An upward-looking camera checks parts through a hole in a feeder plate. It has to hang below that plate and keep its aim. Datum: the camera's axis and the plate's underside; y back, in mm.

- Plate: two M4 threads at x ±10, y 38.
- Camera: 42 square, 140 g, from 45 to 75 below the plate. Two M3 threads in its back face (y 21), at x ±10, 60 below the plate.
- The bed may shake at 1 m/s² while a picture is taken. The view at the part, 95 above the plate's underside, may then shift by 0.03.
- A constant tilt does no harm, as it is calibrated out.
- 200 a year.

An angle does this job: one flange under the plate, one down the camera's back. Laser cutting and a single bend make it without tooling, and 5052-H32 bends without cracking.

It is 40 mm wide and 2 mm thick. Over the 60 mm down to the camera's screws, the leg's stiffness is 3 x 70,000 x 26.7 / 60³ = 26 N/mm. The shaking camera pushes with 0.14 N, which moves it 0.005 mm. The upper flange also bends between its screws and the leg, which adds about 0.004 mm. The tilt that comes with this, 0.0002 rad, counts for more at the part, 155 mm above the camera's screws: the view shifts by 0.0002 x 155 - 0.01 = 0.02 mm, within the 0.03.

The leg is 72 mm long, so it backs the camera almost to its lower edge. The upper flange reaches 26 mm back, past its screws. Clearance holes, 4.5 and 3.4 mm, leave some room to aim the camera before the screws are tightened.

The model, in FreeCAD:

```python
"""Camera bracket."""

import math

import FreeCAD as App
import Part
from FreeCAD import Vector

UP = Vector(0, 0, 1)
FRONT = Vector(0, -1, 0)
SIDES = (-1, 1)
CLEAR = {2: 2.4, 3: 3.4, 4: 4.5, 5: 5.5, 6: 6.6, 8: 9.0}
EYE_W, EYE_TOP, EYE_BRACKET, EYE_BRACKET_T, EYE_SCREW = 42, -45, (40, 26, 72), 2, (10, 38)


def holes(d, spots, way, depth):
    return [Part.makeCylinder(d / 2, depth, p, way * -1) for p in spots]


def folded(x, y, lip, high, t, r):
    """The section of a bent sheet: r is the inside radius."""
    cy, cz = y + t + r, -t - r  # centre of the bend

    def bend(radius):
        k = radius / math.sqrt(2)
        return Part.Arc(
            Vector(x, cy, cz + radius), Vector(x, cy - k, cz + k), Vector(x, cy - radius, cz)
        ).toShape()

    def line(a, b):
        return Part.LineSegment(Vector(x, *a), Vector(x, *b)).toShape()

    return Part.Face(Part.Wire([
        line((y + lip, 0), (cy, 0)),
        bend(r + t),
        line((y, cz), (y, -high)),
        line((y, -high), (y + t, -high)),
        line((y + t, -high), (y + t, cz)),
        bend(r),
        line((cy, -t), (y + lip, -t)),
        line((y + lip, -t), (y + lip, 0)),
    ]))


(w, lip, high), t, y = EYE_BRACKET, EYE_BRACKET_T, EYE_W / 2
bracket = folded(-w / 2, y, lip, high, t, t).extrude(Vector(w, 0, 0))
bracket = bracket.cut(
    holes(CLEAR[4], [Vector(s * EYE_SCREW[0], EYE_SCREW[1], 0) for s in SIDES], UP, t)
    + holes(CLEAR[3], [Vector(s * EYE_SCREW[0], y, EYE_TOP - 15) for s in SIDES], FRONT, t)
)

result = bracket
Part.show(result)
```
